One half of a tilting phone holder, this part carries the phone's lower edge and houses a spring-loaded upper jaw; 8,000 are made a year. With x running back from the holder's face, y up from the phone's lower edge and z across from the joint with the other half, the phone is up to 8.5 mm thick with a rounded back, a 7 mm wide lug with a 3.2 mm hole is the pivot at (6.9, 11), the jaw's stem (21.6 x 2.6 mm) slides at x = 2 to 4.6 and rises 10 mm from where its foot's top is at y = 30.5, and its 7 mm spring runs at x = 8.5. The lid below lies 9.8 mm under the pivot, with a slot 7.6 mm wide and 3.9 deep from 8.6 to 16.4 mm ahead of it; the holder must tilt from 15 to 60 degrees from upright, carry 0.25 kg plus 13.4 N of spring force, and survive a 30 N knock. A rubber pad 3.2 x 24 x 0.5 mm lines the jaw under the phone, two 2.2 x 9.5 mm tapping screws hold the other half, and the pivot's screw runs into an M3 insert 4 mm across and 4 mm long.

The part is a moulded ABS tray, half of a box 26 mm wide, with 1.8 mm walls and a 2 mm side. Jaw and spring are laid in from the open side, and the lug enters from below.

The fixed jaw spans the full 26 mm, so no joint crosses the lip. It is 1.4 mm thick, follows the phone's rounded back and ends in a lip 2.8 mm high, 9.5 mm ahead of the face. Spring and phone together press with 15.9 N, about 8.5 mm from its root. That gives 15.9 x 8.5/(26 x 1.4²/6) = 16 MPa. ABS holds this but creeps slowly, which I accept for a thin lip.

A keel 7 mm wide under the jaw runs in the lid's slot and stops the forward tilt. The curved underside clears the lid as the holder leans back.

The pivot boss takes a threaded insert and is tied to the walls by webs. A rib guides the spring, and its lower end stops the jaw after 10 mm. Two spigots locate the other half.

The model, in FreeCAD:

```python
"""Holder body. The half with the fixed jaw; it takes the screws."""

import math
import FreeCAD as App
import Part
from FreeCAD import Vector

WALL, ROOT_R = 2, 0.5  # the radius at the roots of ribs and bosses
DRAFT, SHUT_DRAFT = 0.6, 3  # degrees; more at the edges of openings where the mould's halves shut on each other
SLOPE = math.tan(math.radians(DRAFT))
FIT = 0.1  # play a side between mouldings
GLUE = 0.05  # margin for finding the edges at the tray's floor
SMALL_PILOT = 1.8
SMALL_BOSS = 4.8
SPIGOT_D, SPIGOT_H = 3.9, 1  # on each screw boss; it locates in the other half's screw well
RIB_T = 1.4
LUG_W, LUG_R, LUG_FOOT = 7, 4.6, 6
TILT, TILT_RANGE = 30, [-32.4, 16.5]
HOLDER_W, HOLDER_WALL, HOLDER_TOP = 26, 1.8, 60
PIVOT = (6.9, 11)
ROCKER = [(0, 1.5), (13.2, 7.6), (22.5, 20)]  # three points of the arc underneath
HOLDER_BACK = 20  # depth at the top
THROAT, LIP_H, LIP_T = 9.5, 2.8, 1.2  # the phone stands on the jaws' pads, against their lips
JAW_BEND = 6
JAW_T = 1.4
JAW_HEEL = 2
HEEL_H = 6.4
KEEL_AT, KEEL_W, KEEL_T, KEEL_L = (-3.1, -0.2), 7, 3, 4.9  # a central stem under the fixed jaw
PAD_SEAT = 0.4
STEM_W, STEM_T, FOOT_Y, FOOT_T, JAW_TRAVEL = 21.6, 2.6, 28, 2.5, 10
SPRING_D = 7
STEM_X = HOLDER_WALL + 2 * FIT
SPRING_X = STEM_X + STEM_T + 0.4 + SPRING_D / 2
CHAMBER_X = SPRING_X + SPRING_D / 2 + 0.5
HOLDER_SCREWS = [(16.5, 27), (16.4, 55.5)]
HEEL_CORE_AT, HEEL_CORE_D = (4, 5.9), 2.6
PIVOT_WEBS = [(0, 3.3), (55, 4), (122, 3.3)]  # tie the pivot's boss to the walls: angle from -x, half width
PIVOT_BOSS = 9.4
INSERT_D = 4
FAR = 60  # reach of cuts that run right through

ORIGIN, X, Z = Vector(0, 0, 0), Vector(1, 0, 0), Vector(0, 0, 1)
LEFT, DOWN, UP = Vector(-1, 0, 0), Vector(0, -1, 0), Vector(0, 1, 0)
HALF_W = HOLDER_W / 2
FLOOR = HALF_W - WALL
CHEEK = LUG_W / 2  # where the holder bears on the lug


def post(d, tip, root, draft=DRAFT):
    """A round boss along z, d across at its tip and wider towards its root; also the pin that cores a hole."""
    height = abs(root - tip)
    narrow, wide = d / 2, d / 2 + height * math.tan(math.radians(draft))
    if tip < root:
        return Part.makeCone(narrow, wide, height, Vector(0, 0, tip))
    return Part.makeCone(wide, narrow, height, Vector(0, 0, root))


def pilot(d, mouth, floor):
    """A cored hole along z, d across where the screw grips."""
    return post(d + 0.1 - 2 * abs(floor - mouth) * SLOPE, floor, mouth)


def wedge(first, second):
    """A block between two rectangles (x0, x1, y0, y1, z)."""
    low, high = sorted((first, second), key=lambda rectangle: rectangle[4])
    x0, x1, y0, y1, z0 = low
    x2, x3, y2, y3, z1 = high
    # makeWedge tapers along y, so the block is made lying down and stood up
    block = Part.makeWedge(x0, z0, -y1, -y3, x2, x1, z1, -y0, -y2, x3)
    return block.rotated(ORIGIN, X, 90)


def rib(x0, x1, y0, y1, tip, root, draft=DRAFT):
    """A rib along z with these sides at its tip, and draft towards its root."""
    grow = abs(root - tip) * math.tan(math.radians(draft))
    return wedge((x0, x1, y0, y1, tip), (x0 - grow, x1 + grow, y0 - grow, y1 + grow, root))


def arc(centre, radius, start, end):
    """Three points of the arc about centre between two directions."""
    middle = (start + end).normalize()
    return [centre + direction * radius for direction in (start, middle, end)]


def loop(pieces):
    """A closed wire through corners (one point) and arcs (three points), with lines between them."""
    edges = []
    for piece, following in zip(pieces, pieces[1:] + pieces[:1]):
        if len(piece) == 3:
            edges.append(Part.Arc(*piece).toShape())
        if (following[0] - piece[-1]).Length > 1e-6:
            edges.append(Part.LineSegment(piece[-1], following[0]).toShape())
    return Part.Wire(edges)


def drafted(outline, depth, draft=DRAFT):
    """The outline drawn out along z from 0 to depth, narrowing as it goes; outline(inset) gives its wire."""
    end = outline(depth * math.tan(math.radians(draft))).translated(Vector(0, 0, depth))
    return Part.makeLoft([outline(0), end], True, True)


def holder_outline(inset=0):
    """The holder from the side. It runs on past the front, which is cut to its own draft."""
    rocker = Part.Circle(*[Vector(x, y, 0) for x, y in ROCKER])
    centre, radius = rocker.Center, rocker.Radius
    foot, top = Vector(*ROCKER[-1], 0), Vector(HOLDER_BACK, HOLDER_TOP, 0)
    along = (top - foot).normalize()
    outward = Vector(along.y, -along.x, 0)
    # centre of the 10 mm corner, between the rocker and the back
    chin = foot - outward * 10
    reach = (chin - centre).dot(along)
    chin = chin - along * (reach + math.sqrt(reach ** 2 - (chin - centre).Length ** 2 + (radius - 10) ** 2))
    # centre of the 3 mm corner at the top
    crown = foot - outward * 3
    crown = crown + along * ((HOLDER_TOP - 3 - crown.y) / along.y)
    touch = (chin - centre).normalize()
    return loop([
        arc(centre, radius - inset, DOWN, touch),
        arc(chin, 10 - inset, touch, outward),
        arc(crown, 3 - inset, outward, UP),
        [Vector(centre.x, HOLDER_TOP - inset, 0)],
    ])


def ahead(x, low, depth):
    """All that lies ahead of a drafted front at x, from y = low up."""
    return wedge((-FAR, x, low, 2 * FAR, 0), (-FAR, x + depth * SLOPE, low, 2 * FAR, depth))


def holder_block():
    """The holder's half before it is hollowed. Its lower front corner runs on into the jaw."""
    block = drafted(holder_outline, HALF_W)
    return block.cut(ahead(0, 2.5, HALF_W)).cut(ahead(-0.4, -FAR, HALF_W))


def holder_half():
    """The tray on the upper side of the seam z = 0."""
    stop, guide = FOOT_Y + FOOT_T + JAW_TRAVEL + FIT, SPRING_D / 2 + 0.4
    boss, (low, high) = SMALL_BOSS / 2, [y for _, y in HOLDER_SCREWS]
    pivot = Vector(*PIVOT, 0)
    room = drafted(lambda inset: holder_outline(HOLDER_WALL + inset), FLOOR)
    solids = [
        ahead(HOLDER_WALL, -FAR, FLOOR),
        rib(CHAMBER_X + FIT, CHAMBER_X + FIT + RIB_T, low - boss, HOLDER_TOP, 0, FLOOR),
        rib(SPRING_X - RIB_T / 2, SPRING_X + RIB_T / 2, stop, HOLDER_TOP, guide, FLOOR),  # guides the spring; its lower end stops the jaw
        rib(CHAMBER_X + 1, FAR, low - boss, low + boss, 0, FLOOR),
        rib(CHAMBER_X + 1, FAR, high - boss, HOLDER_TOP, 0, FLOOR),
        post(PIVOT_BOSS, CHEEK, FLOOR).rotated(ORIGIN, Z, 235).translated(pivot),  # turned to hide its seam in the webs
    ]
    for turn, reach in PIVOT_WEBS:
        solids.append(rib(-FAR, 0, -reach, reach, CHEEK, FLOOR).rotated(ORIGIN, Z, turn).translated(pivot))
    for solid in solids:
        room = room.cut(solid)
    room = room.removeSplitter()

    half = holder_block()
    for chamber in room.Solids:
        roots = [e for e in chamber.Edges if abs(e.CenterOfMass.z - FLOOR) < GLUE]
        half = half.cut(chamber.makeFillet(ROOT_R, roots))
    for opening in holder_openings():
        half = half.cut(opening)
    return half


def lug_sweep(inset):
    """The lug's room at one tilt, hanging from the pivot; its flanks lean at 80 degrees."""
    lean, height = math.radians(80), 3 * LUG_R
    foot = LUG_FOOT + 1.5 - inset / math.sin(lean)
    top = foot - height / math.tan(lean)
    return loop([[Vector(x, y, 0)] for x, y in ((-foot, -height), (foot, -height), (top, 0), (-top, 0))])


def holder_openings():
    """The slot for the jaw's stem, and the room that the lug sweeps."""
    slot = rib(HOLDER_WALL + FIT, STEM_X + STEM_T + FIT, HOLDER_TOP - HOLDER_WALL - 1, HOLDER_TOP + 1, STEM_W / 2 + 2 * FIT, 0, SHUT_DRAFT)
    sweep = drafted(lug_sweep, CHEEK, SHUT_DRAFT)
    turns = (TILT_RANGE[0], 0, TILT_RANGE[1])
    return [slot] + [sweep.rotated(ORIGIN, Z, TILT - turn).translated(Vector(*PIVOT, 0)) for turn in turns]


def lip_outline(inset):
    """The jaw's lip and the floor behind it, still filled in between."""
    back, bottom = -THROAT - LIP_T, -PAD_SEAT - JAW_T
    return loop([
        arc(Vector(back + LIP_T, bottom + LIP_T, 0), LIP_T - inset, LEFT, DOWN),
        [Vector(1 - JAW_BEND, bottom + inset, 0)],
        [Vector(1 - JAW_BEND, LIP_H - inset, 0)],
        arc(Vector(back + LIP_T / 2, LIP_H - LIP_T / 2, 0), LIP_T / 2 - inset, UP, LEFT),
    ])


def jaw_hook(rounded):
    """A hook round the phone's lower edge, from the heel to a lip on the screen side.
    The corner inside the lip is sharp, or rounded as the draft widens it."""
    front, floor, grow = -THROAT, -PAD_SEAT, HALF_W * SLOPE
    centre = Vector(-JAW_BEND, floor + JAW_BEND, 0)
    inner, outer = JAW_BEND, JAW_BEND + JAW_T
    section = [(inner, 0), (outer, 0), (outer - grow, HALF_W), (inner + grow, HALF_W), (inner, 0)]
    profile = Part.Face(Part.makePolygon([centre + Vector(0, -r, z) for r, z in section]))
    bend = profile.revolve(centre, Z, 90)

    start = (front, 0, floor, FAR, 0)
    if rounded:
        corner = Vector(front, floor, 0)
        pockets = [
            wedge(start, (front, 0, floor - grow, FAR, HALF_W)),
            wedge(start, (front - grow, 0, floor, FAR, HALF_W)),
            Part.makeCone(0, grow, HALF_W, corner, Z, 90).rotated(corner, Z, 180),
        ]
    else:
        pockets = [wedge(start, (front - grow, 0, floor - grow, FAR, HALF_W))]
    lip = drafted(lip_outline, HALF_W)
    lip = lip.cut(Part.makeBox(FAR, 2 * FAR, HALF_W + 2, Vector(-JAW_BEND, -FAR, -1)))
    for pocket in pockets:
        lip = lip.cut(pocket)
    return [bend, lip]


def keel_half(way):
    """The keel on the side way, -1 or 1, of the seam z = 0."""
    side, grow = KEEL_T / 2, KEEL_W / 2 * SLOPE
    keel = wedge((-side, side, -KEEL_L, 0, 0), (-side + grow, side - grow, -KEEL_L + grow, -grow, way * KEEL_W / 2))
    return keel.rotated(ORIGIN, Z, TILT).translated(Vector(*KEEL_AT, 0))


# the heel: above the seam it only thickens the tray's front wall
inside = HALF_W - 1
heel = wedge((1, JAW_HEEL, 3, HEEL_H, 0), (1, JAW_HEEL - inside * SLOPE, 3, HEEL_H - inside * SLOPE, inside))
grow = HALF_W * SLOPE
lower_heel = holder_block().common(wedge((-2, JAW_HEEL, -2, HEEL_H, 0), (-2, JAW_HEEL - grow, -2, HEEL_H - grow, HALF_W)))

upper = [heel, keel_half(1)] + jaw_hook(True)
lower = [keel_half(-1)] + [part.mirror(ORIGIN, Z) for part in [lower_heel] + jaw_hook(False)]
spigots = [post(SPIGOT_D, -SPIGOT_H, 0).translated(Vector(*at, 0)) for at in HOLDER_SCREWS]
body = holder_half().multiFuse(upper + lower + spigots).removeSplitter()

holes = [pilot(SMALL_PILOT, -SPIGOT_H, FLOOR).translated(Vector(*at, 0)) for at in HOLDER_SCREWS]
holes.append(pilot(INSERT_D - FIT, CHEEK, FLOOR).translated(Vector(*PIVOT, 0)))
holes.append(pilot(HEEL_CORE_D, CHEEK, FLOOR).translated(Vector(*HEEL_CORE_AT, 0)))
for hole in holes:
    body = body.cut(hole)

result = body
Part.show(result)
```
